- Outer half of a toy dog's right front leg: the side that a child sees. 100,000 a year.
- Datum: the shoulder axis on the leg's seam; x outward, y back, z up.
- The inner half carries the pivot and takes 2.6 x 8 screws from its own side; no screw may show outside.
- The leg's retaining screw and a 15 mm washer stand out to x 6.9, and a screwdriver must reach them from outside.
- A trim then covers them: a flat ring of 13.3 radius, taped on at x 8.4, whose lower tab leans 11 degrees forward and ends 23.5 from the axis. Its 20 mm plug sinks 1.2 deep.
- The paw's cushion meets the leg at z -71, about 27 wide and 36 long over both halves. It hangs by a web 2.4 thick and 15 long, centred on the seam at y 1, with 2.5 holes at y -3.5 and 5.5, z -66.2.
- A leaning child puts 350 N up through the paw.
- Room: x up to 18.

A hollow leg in two ABS shells is light and draws straight off the seam. The wall is 1.5, but the sunk line at the wrist leaves 0.95 of it, where this half measures about 24 mm round. If this half alone took the whole 350 N there, that would be 350/(24 x 0.95) = 15 MPa. ABS yields at about 40, so the wall isn't the weak point.

The screws come from the inside, so this half has the threads: two cored bosses, 5.2 across, one under the shoulder and one in the paw. They stand 2 mm past the seam to enter the inner half. A rib ties the paw's boss to the sole.

Two stepped pins reach half way through the cushion's web. Their 2.4 tips fit the holes and their 3.2 shoulders keep the web central, so closing the leg also fastens the paw.

At the shoulder the skin is curved but the trim is flat, so a raised pad at x 8.4 follows the trim's outline 0.6 outside it. Its 20.2 opening passes washer and screwdriver. Sunk lines 0.55 deep mark wrist and shin without paint.

The model, in CadQuery:

```python
"""Right foreleg outer. It is built as the left one, with x outward, and mirrored at the end, so in the result outward is -x."""

import math
import cadquery as cq

LIMB_WALL = 1.5
DRAFT = 0.6
PLAY = 0.15  # a side, on running fits
LINE_WIDE, LINE_DEEP = 0.7, 0.55  # panel lines
FAR = 70  # beyond any skin
PILOT_D, BOSS_D = 2.1, 5.2
FORELEG_ROWS = (  # up to the shoulder
    (-80, -20, 14, -32, 17, 2.4, -4), (-64, -14, 11, -25, 11.5, 2.4, -4), (-49, -10, 9.5, -19, 7, 2.3, -5),
    (-31, -8, 7, -15, 3, 2.2, -5), (-20, -8, 7, -13, 8, 2.4, -2), (-9, -8, 7.5, -19, 19, 2.8, 0),
    (4, -8, 7.5, -18, 20, 3, 1), (13, -7, 7, -13, 14, 2.8, 1), (17, -4, 5, -6, 7, 2.4, 1),
    (17, -0.5, 0.5, 0.5, 1.5, 2, 1))
FOREPAW_ROW = (-71.6, -16, 11.5, -23, 13, 2.4, -4)  # the upright band round the sole
FORE_SOLE = 71
FORELEG_SCREWS = ((-2, -17), (-13.5, -66.3))
WRIST_Z, SHIN_PANEL = -28, ((-35, -34), (-5.5, -35), (-9, -53.5), (-35, -53.5))
PAD_WEB = (1, -66.2, 9, 15)
WEB_T, WEB_PIN_D = 2.4, 2.4
SHOULDER_TRIM = (13.3, 8.7, 21.5)
SHOULDER_PAD_X = 8.4
TAB_LEAN = 11
TRIM_T = 1.2


def blend(rows, t):
    """The row at t (0 to 1) of the cubic B-spline that the rows steer."""
    spans = len(rows) - 3
    first = min(max(int(t * spans), 0), spans - 1)
    knot = {i: min(max(first + i, 0), spans) for i in range(-2, 4)}
    near = rows[first:first + 4]
    for level in (3, 2, 1):
        shares = [(t * spans - knot[j + 1 - level]) / (knot[j + 1] - knot[j + 1 - level]) for j in range(level)]
        near = [[u + (v - u) * share for u, v in zip(a, b)] for a, b, share in zip(near, near[1:], shares)]
    return near[0]


def on_row(row, angle):
    """The point of a row's outline at that angle."""
    place, x0, x1, y0, y1, full, mid = row
    c, s = math.cos(math.radians(angle)), math.sin(math.radians(angle))
    r = (abs(c) ** full + abs(s) ** full) ** (-1 / full)
    return cq.Vector(r * c * (x1 if c > 0 else -x0), mid + r * s * (y1 - mid if s > 0 else mid - y0), place)


def skin(rows, inset=0.0):
    """A smooth solid along Z, lofted through evenly spaced sections that lie inset under the rows' surface."""
    steps, count, angles = 300, 3 * len(rows), range(210, 570, 15)
    fine = [[on_row(blend(rows, i / steps), a) for a in (0, 90, 180, 270)] for i in range(steps + 1)]
    run = [0]
    for a, b in zip(fine, fine[1:]):
        run.append(run[-1] + sum((q - p).Length for p, q in zip(a, b)))
    sections = []
    for k in range(count + 1):
        goal = run[-1] * k / count
        i = min(sum(length <= goal for length in run), steps) - 1
        t = (i + (goal - run[i]) / (run[i + 1] - run[i])) / steps
        before, row, after = (blend(rows, t + dt) for dt in (-0.001, 0, 0.001))
        normals = [(on_row(row, a + 1) - on_row(row, a - 1)).cross(on_row(after, a) - on_row(before, a)).normalized() for a in angles]
        ring = [on_row(row, a) - normal * inset for a, normal in zip(angles, normals)]
        if k in (0, count):
            level = sum(q.z for q in ring) / len(ring)
            ring = [cq.Vector(p.x, p.y, level) for p in ring]
        edge = cq.Edge.makeSpline(ring, periodic=True, parameters=list(range(len(ring) + 1)))
        sections.append(cq.Wire.assembleEdges([edge]))
    return cq.Solid.makeLoft(sections)


def grown(points, by):
    """An anticlockwise outline, moved outward."""
    ways = [(cq.Vector(*b) - cq.Vector(*a)).normalized() for a, b in zip([points[-1], *points], [*points[1:], points[0]])]
    return [(u + by * way.y, v - by * way.x) for (u, v), way in zip(points, ways)]


def post(at, d, start, end, draft=DRAFT):
    """A round post or hole along X: d across at the start, and growing by the draft toward the end."""
    long = abs(end - start)
    return cq.Solid.makeCone(d / 2, d / 2 + long * math.tan(math.radians(draft)), long,
                             cq.Vector(start, *at), cq.Vector(end - start, 0, 0))


def rib(u0, u1, v0, v1, start=0, end=FAR):
    """A rib with its free edge at the start; it runs into the wall."""
    wider = 2 * (end - start) * math.tan(math.radians(DRAFT))
    return (
        cq.Workplane("YZ", origin=(start, (u0 + u1) / 2, (v0 + v1) / 2))
        .rect(u1 - u0, v1 - v0)
        .workplane(offset=end - start)
        .rect(u1 - u0 + wider, v1 - v0 + wider)
        .loft(ruled=True)
    )


def pilot(at, start, end):
    """The hole for a tapping screw, with its lead-in."""
    return [post(at, PILOT_D + 0.05, start, end, -DRAFT), post(at, PILOT_D - 0.2, start + 0.45, start, 45)]


def boss(at, joint):
    """A screw boss from the joint into the wall, cored all the way."""
    return post(at, BOSS_D, joint, FAR).cut(*pilot(at, joint, FAR))


def fore_sole(inset):
    """All under a foreleg's shells, which have draft from the seam."""
    z = inset - FORE_SOLE
    side = z + FAR * math.tan(math.radians(DRAFT))
    return (
        cq.Workplane("XZ")
        .polyline([(0, z), (FAR, side), (FAR, z - 30), (-FAR, z - 30), (-FAR, side)])
        .close()
        .extrude(FAR, both=True)
    )


def trim_outline(size, by, x, grow=0):
    """A shoulder ring's outline at x, with the keyhole's tab; its arcs keep their centres as it grows."""
    radius, _, tab = size
    ring, corner, hollow = radius + by, 1.7 + by, 3 - by
    foot = cq.Vector(1.7 + by, -tab - 2 - by)
    side = (cq.Vector(5 + by, -8) - foot).normalized()
    out = cq.Vector(side.y, -side.x)

    # centres of the arcs at the tab's end and at its neck
    low = cq.Vector(foot.x - corner * (1 + out.y) / out.x, foot.y + corner)
    near = foot + out * hollow
    back = near.dot(side)
    neck = near - side * (back + math.sqrt(back ** 2 - near.dot(near) + (ring + hollow) ** 2))

    ends = [neck.normalized() * (ring + grow), neck - out * (hollow - grow),
            low + out * (corner + grow), low - cq.Vector(0, corner + grow)]
    a, b, c, d = [(p.x, p.y) for p in ends]
    a2, b2, c2, d2 = [(-p.x, p.y) for p in ends]
    return (
        cq.Workplane("YZ", origin=(x, 0, 0))
        .moveTo(*a2)
        .threePointArc((0, ring + grow), a)
        .tangentArcPoint(b, relative=False)
        .lineTo(*c)
        .tangentArcPoint(d, relative=False)
        .lineTo(*d2)
        .tangentArcPoint(c2, relative=False)
        .lineTo(*b2)
        .tangentArcPoint(a2, relative=False)
        .close()
        .val()
    )


def trim_opening(size, pad_x):
    return post((0, 0), 2 * (size[1] + TRIM_T + 0.2), pad_x - 5, pad_x + 1)


def forepaw_outline(inset=0):
    rim = [on_row(FOREPAW_ROW, a) for a in range(110, 470, 30)]
    return grown([(p.x, p.y) for p in rim], -inset)


def foreleg_form(inset):
    paw = cq.Workplane("XY", origin=(0, 0, -90)).spline(forepaw_outline(inset), periodic=True, makeWire=True).extrude(50)
    around_paw = cq.Workplane("XY", origin=(0, 0, -200)).box(600, 600, 300).cut(paw)
    return cq.Workplane(obj=skin(FORELEG_ROWS, inset)).cut(around_paw).cut(fore_sole(inset))


def panel_line(corners):
    return (
        cq.Workplane("YZ", origin=(-1, 0, 0))
        .polyline(corners)
        .close()
        .extrude(21)
        .edges("|X")
        .fillet(2.5)
        .faces("|X")
        .shell(LINE_WIDE)
    )


def foreleg_half():
    """The outer leg shell, which has the bosses."""
    inner_side = cq.Workplane("XY", origin=(-150, 0, 0)).box(300, 600, 600)
    half = foreleg_form(0).cut(inner_side).cut(foreleg_form(LIMB_WALL))

    # the mouth for the pad's web
    y, z, pitch, long = PAD_WEB
    slot = cq.Workplane("XY", origin=(0, y, -FORE_SOLE + 1.3)).box(WEB_T + 2 * PLAY, long + 0.4, 4.6)
    half = half.cut(slot)

    # ribs and bosses, ended inside the wall
    screw_y, screw_z = FORELEG_SCREWS[1]
    features = rib(screw_y - 1.8, screw_y + 1.8, screw_z - 6, screw_z - 1.6, 0.5)  # from the paw's boss to the sole
    for at in FORELEG_SCREWS:
        features = features.union(boss(at, -2))
    for at in ((y - pitch / 2, z), (y + pitch / 2, z)):
        features = features.union(post(at, WEB_PIN_D, 0.1, FAR))
        features = features.union(post(at, WEB_PIN_D + 0.8, WEB_T / 2 + 0.05, FAR))
    half = half.union(features.intersect(foreleg_form(LIMB_WALL / 2)))

    wrist_line = cq.Workplane("XY", origin=(9.5, 0, WRIST_Z + LINE_WIDE / 2)).box(21, 60, LINE_WIDE)
    under_lines = foreleg_form(LINE_DEEP)
    return half.cut(wrist_line.cut(under_lines)).cut(panel_line(SHIN_PANEL).cut(under_lines))


def make_left_foreleg_outer():
    pad_end = 2.5
    grow = (SHOULDER_PAD_X - pad_end) * math.tan(math.radians(8))
    outlines = [trim_outline(SHOULDER_TRIM, 0.6, SHOULDER_PAD_X), trim_outline(SHOULDER_TRIM, 0.6, pad_end, grow)]
    pad = (
        cq.Workplane(obj=cq.Solid.makeLoft(outlines, True))
        .rotate((0, 0, 0), (1, 0, 0), -TAB_LEAN)
        .cut(cq.Workplane(obj=skin(FORELEG_ROWS, LIMB_WALL / 2)))
    )
    return foreleg_half().union(pad).cut(cq.Workplane(obj=trim_opening(SHOULDER_TRIM, SHOULDER_PAD_X)))


result = make_left_foreleg_outer().mirror("YZ")
```
